The pointer of a vacuum gauge must sit firmly on its shaft, yet come off every two years with hand tools and go back at any angle, to reset zero. The nickel silver shaft ends in a 1:40 taper, 3 mm long and 1.0 mm across at its tip, which stands 0.8 mm in front of the pointer's front face; the pointer is aluminium, 0.4 mm thick, with a 40.5 mm arm and a 3.6 mm hole; from its front face, the window is 2.7 mm ahead and the dial 2.8 mm behind. At the stop the joint carries 0.017 N·mm, plus a light knock each time the line is vented; plan for 30,000 a year.

Resetting at any angle rules out a key or a flat, so friction on the shaft's taper must hold. The bore has the same 1:40 taper, from 1.035 mm at the rear to 0.98 mm at the front, about 0.01 mm tighter than the shaft. It holds when pushed on by hand, comes off with a straight pull and centres itself. The 0.017 N·mm needs only 0.017 / 0.5 = 0.034 N of friction.

The thin pointer needs a broad seat to stay square. A 6.6 mm flange, 1.2 mm thick, bears 1.5 mm wide round its hole. A 3.5 mm tenon is staked behind it to about 5.1 mm, and has over 1.2 mm of metal round the bore to take the staking.

As drawn, the hub stands 1.5 mm from the window and 1.8 mm from the dial. A hand push can't take up the whole 0.01 mm of tightness, which is 0.01 × 40 = 0.4 mm along the taper, so hub and pointer sit up to 0.4 mm further forward. That leaves the hub at least 1.1 mm from the window and up to 2.2 mm from the dial, so it still clears both. Its front has a 1.6 mm dimple.

It is cold-headed from brass, which stakes well, then drilled and taper-reamed from behind.

CAD program (FreeCAD, mm):

```python
"""Hub. Its bore has the taper of the pinion shaft, so that it can be pulled and refitted to set the zero."""

import FreeCAD as App
import Part
from FreeCAD import Vector

EDGE_BREAK = 0.4
UPSET = 1.45
UPSET_H = 0.6
TAPER = 1 / 40
TAPER_TIGHT = 0.01
POINTER_T = 0.4
HUB_D = 6.6
HUB_H = 1.2
HUB_DIMPLE = 1.6
HUB_BORE = 1
HUB_SHANK = 3.5
HUB_MOUTH = HUB_BORE - TAPER * EDGE_BREAK - TAPER_TIGHT


def round_step(d, z0, z1):
    """A length of one diameter along z."""
    return Part.makeCylinder(d / 2, abs(z1 - z0), Vector(0, 0, min(z0, z1)))


def rim(piece, level):
    """The outer edge of a round piece at its nth level along z."""
    circles = [e for e in piece.Edges if isinstance(e.Curve, Part.Circle)]
    z = sorted({round(e.CenterOfMass.z, 5) for e in circles})[level]
    return max((e for e in circles if abs(e.CenterOfMass.z - z) < 1e-4), key=lambda e: e.Curve.Radius)


def riveted_tenon(d, grip):
    """A tenon below z = 0, upset behind a sheet as thick as grip."""
    return round_step(d, 0, -grip).fuse(round_step(UPSET * d, -grip, -grip - UPSET_H))


length = HUB_H + POINTER_T + UPSET_H
hub = round_step(HUB_D, 0, HUB_H)
hub = hub.makeFillet(EDGE_BREAK, [rim(hub, -1)])
hub = hub.fuse(riveted_tenon(HUB_SHANK, POINTER_T)).removeSplitter()
hub = hub.cut(Part.makeCone((HUB_MOUTH + TAPER * length) / 2, HUB_MOUTH / 2, length, Vector(0, 0, HUB_H - length)))
hub = hub.cut(Part.makeCone(0, HUB_DIMPLE / 2, HUB_DIMPLE / 2, Vector(0, 0, HUB_H - HUB_DIMPLE / 2)))

result = hub
Part.show(result)
```
